- Holds the middle of a biplane's upper wing above the fuselage, on each side; the same design must fit left and right.
- Datum: two M4 fixing points on the fuselage's flat, upright side, 130 mm apart fore and aft.
- Above them are two M4 points on the wing's root keel, also 130 mm apart. They lie directly over the lower pair in side view, 169 mm higher, on an upright face 100 mm further in.
- The fuselage's shoulder starts to round inwards 12 mm above the lower points, with a 30 mm radius.
- The wing's underside is at least 11 mm above the upper points.
- Load: 143 N upwards on each side in a 6 g pull, plus fore-and-aft push.
- Outdoors, vibration.
- Needed: 300 a year.

I make the whole side in one piece: 2 mm 6061-T6 sheet, laser-cut and bent twice on the brake with 6 mm inside radii. Separate rods would need ends and joints at all four points.

The cut leaves an N: two uprights 20 mm wide and a diagonal of about 14 mm that stops the frame leaning fore and aft. A band across the head ties the uprights; the feet are separate tabs. Turned half round, the piece fits the other side.

The lower bend sits 25 mm above the bolts, because a bend where the shoulder starts to round would run into it. Lift pulls each foot inwards with about 56 N. Over 25 mm that is 1.4 N·m, or 136 MPa in the 15.5 × 2 mm left beside the bolt hole, against a yield near 275. The head stops 9 mm above its bolts, at least 2 mm below the wing.

The model, in CadQuery:

```python
"""Cabane. An N-shaped frame that leans in from the fuselage side to the upper root ribs.

The origin is on the aeroplane's centre plane, midway between the bolts fore and aft: 148 mm below
the lower fixing points and 103 mm in from the fuselage side. x runs fore and aft, y outwards and z up.
"""

import math

import cadquery as cq

THIN = 2
PLY = 3
CLEAR = {2.2: 2.4, 3: 3.2, 4: 4.5, 5: 5.5, 6: 6.4}  # screw holes
GAP = 346
CABANE_X, CABANE_FOOT_Z, CABANE_HEAD_Z, CABANE_KNEES, CABANE_BAR = (-20, -150), 148, GAP - 29, (173, 300), 20
HALF = 103

foot, head = cq.Vector(0, HALF + THIN / 2, CABANE_KNEES[0]), cq.Vector(0, PLY + THIN / 2, CABANE_KNEES[1])
pitch = CABANE_X[0] - CABANE_X[1]
a, b = (pitch - CABANE_BAR) / 2, (head - foot).Length / 2 - 10
width = pitch + CABANE_BAR

# the two sides of the strip meet at the knees, this far below and above its middle line
lean = math.atan2(foot.y - head.y, head.z - foot.z)
t = THIN / 2
miter = t * math.tan(lean / 2)
foot_in, foot_out = (foot.y - t, foot.z - miter), (foot.y + t, foot.z + miter)
head_out, head_in = (head.y - t, head.z - miter), (head.y + t, head.z + miter)

part = (
    cq.Workplane("YZ", origin=(-width / 2, 0, 0))
    .polyline([
        (foot.y - t, CABANE_FOOT_Z - 9), foot_in, head_out, (head.y - t, CABANE_HEAD_Z + 9),
        (head.y + t, CABANE_HEAD_Z + 9), head_in, foot_out, (foot.y + t, CABANE_FOOT_Z - 9),
    ])
    .close()
    .extrude(width)
)
for (y, z), radius in (
    (foot_in, 3 * THIN),
    (foot_out, 4 * THIN),
    (head_in, 3 * THIN),
    (head_out, 4 * THIN),
):
    part = part.edges(cq.selectors.NearestToPointSelector((0, y, z))).fillet(radius)

windows = (
    cq.Sketch()
    .polygon([(-a, 22 - b), (a - 14, b), (-a, b), (-a, 22 - b)])
    .polygon([(-a, -2 * b), (a, -2 * b), (a, b - 6), (-a, -b), (-a, -2 * b)])
    .vertices()
    .fillet(4)
)
slope = cq.Plane((foot + head) * 0.5, cq.Vector(1, 0, 0), cq.Vector(1, 0, 0).cross(head - foot))
part = part.cut(cq.Workplane(slope).placeSketch(windows).extrude(b, both=True))

holes = (
    cq.Workplane("XZ")
    .pushPoints([(x, z) for x in (-pitch / 2, pitch / 2) for z in (CABANE_FOOT_Z, CABANE_HEAD_Z)])
    .circle(CLEAR[4] / 2)
    .extrude(-(HALF + 2 * THIN))
)
result = part.cut(holes)
```
